The lower jaw of an animatronic elephant hinges on one fixed post, which stands out from a plate of the skull. Design the post.

Interfaces, measured from the plate's outer face:
- The plate is steel, 4 mm thick, with a 12.2 mm hole.
- The jaw's barrel is 50 mm long. It has a bronze bush of 12 mm bore at each end, with flanges 22 mm in diameter and 2 mm thick outside the barrel.
- The inner flange must run 4 mm clear of the plate.
- The outer flange is kept on by a size 9 retaining clip, 1.1 mm thick.

Loads and motion: up to 400 N sideways, 26 mm from the plate; the jaw rocks ±10° at about 20°/s. The jaw must come off for service without cutting. Humid air. 24 a year.

The post is a cantilever, so its root decides: 400 N x 26 mm = 10.4 N m, which on 12 mm diameter is 61 MPa. I use S355, which can be welded and leaves a margin for a visitor leaning on the jaw.

It is turned as a row of steps. A 12 mm spigot, 4 mm long, fills the plate's hole and is welded there. A 22 mm collar, 4 mm thick, squares the post against the plate and gives the inner bush a thrust face as wide as its flange. The running length is 50 + 2 x 2 + 0.3 = 54.3 mm; the 0.3 is end play. Its diameter of 11.96 mm gives a running fit in the bushes.

A groove 9 mm in diameter and 1.15 mm wide takes the clip, with a 2 mm land beyond it, of which 1.5 mm is at full diameter and the rest is chamfer. Chamfers of 0.5 mm lead the bushes on. The running surface stays free of paint.

CAD program (build123d, mm):

```python
"""Small post. z = 0 is the spigot's end; the plate's outer face lies at z = 4, and the post stands out toward +z."""

from itertools import accumulate
from build123d import *

BASE_TUBE = {"type": "box", "w": 60, "h": 80, "wall": 2.5, "r": 5}
ANCHOR_D = 25
ANCHOR_BORE = 18
SWING_D = 35
NOD_D = 30
BEARING_SPAN = 250
TABLE_T = 12
UCF = {"side": 117, "holes": 92, "flange": 16, "housing": 34, "outside": 94, "ring": 48, "ring width": 42.9, "height": 44.4}  # UCF207
NOD_SHAFT_L = 270
WEB_H = 60
SPRING_Y = 100
SPRING_BAR_D = 20
SPRING_GROOVE = 17
SKULL_T = 4
DECK_T = 5
LINK_T = 4
NARROW_Y = 12.5
WIDE_Y = 19
PIN_D = 10
HUB_D = 20
BAR_Y = 20
BAR_W = 14
BAR_T = 6
HINGES = {"Small": (12, 16, 12, 22, 24, 50, 9, 1.1), "Ear": (18, 22, 18, 26, 32, 100, 12, 1.3)}
COLLAR = 4
BUSH_FLANGE = 2
END_PLAY = 0.3
CHAIN_PLAY = 0.8
RUN = 0.04
SEAT = 0.2  # the play of a round piece in the cut hole that it is welded into
TINY = {"box": (37, 37, 26), "screws": (22, 22, 3), "shaft": 6, "gap": 3.5, "crank": 6, "hub": 7, "end": 5, "pin": 4}
BASE = (Align.CENTER, Align.CENTER, Align.MIN)


def clip_end(d, groove, clip):
    return [(groove, clip + 0.05), (d, 2)]


def hinge_post(kind, plate_t):
    d, _, _, flange, _, length, groove, clip = HINGES[kind]
    return [(d, plate_t), (flange, COLLAR), (d - RUN, length + 2 * BUSH_FLANGE + END_PLAY), *clip_end(d - RUN, groove, clip)], 0, 0.5


def curl_stud(outer):
    return [(PIN_D, LINK_T), (BAR_W, BAR_Y - outer), (PIN_D - RUN, BAR_T + CHAIN_PLAY), *clip_end(PIN_D - RUN, 8, 1)], 0, 0.5


SWING_SHAFT_L = BEARING_SPAN + UCF["height"] + 4
TURNED = {
    "Anchor sleeve": ([(ANCHOR_D - SEAT, BASE_TUBE["h"])], ANCHOR_BORE, 0.5),
    "Swing shaft": ([(SWING_D - 0.02, SWING_SHAFT_L + TABLE_T + WEB_H)], 0, 1),
    "Nod shaft": ([(NOD_D - 0.02, NOD_SHAFT_L)], 0, 1),
    "Spring bar": ([(SPRING_BAR_D, 20), (SPRING_GROOVE, 6), (SPRING_BAR_D, 2 * SPRING_Y - 6), (SPRING_GROOVE, 6), (SPRING_BAR_D, 20)], 0, 1),
    "Small post": hinge_post("Small", SKULL_T),
    "Ear post": hinge_post("Ear", DECK_T),
    **{f"{kind} barrel": ([(barrel, length)], bush, 0.5) for kind, (_, bush, _, _, barrel, length, _, _) in HINGES.items()},
    "Trunk hub": ([(HUB_D, 2 * NARROW_Y)], PIN_D + 4, 0.5),
    "Trunk pin": ([(16, 2.5), (PIN_D - RUN, 2 * WIDE_Y + CHAIN_PLAY), *clip_end(PIN_D - RUN, 8, 1)], 0, 0.5),
    "Short stud": curl_stud(WIDE_Y),
    "Long stud": curl_stud(NARROW_Y),
    "Lid pin": ([(7, 1.5), (TINY["pin"] - 0.05, 8)], 0, 0.3)}
name = "Small post"

steps, bore, edge = TURNED[name]
with BuildPart() as part:
    for (d, length), z in zip(steps, accumulate((length for _, length in steps), initial=0)):
        with Locations((0, 0, z)):
            Cylinder(d / 2, length, align=BASE)
    if bore:
        Hole(bore / 2)
    levels = part.edges().filter_by(GeomType.CIRCLE).group_by(Axis.Z)
    chamfer(levels[0] + levels[-1], edge)

result = part.part
```
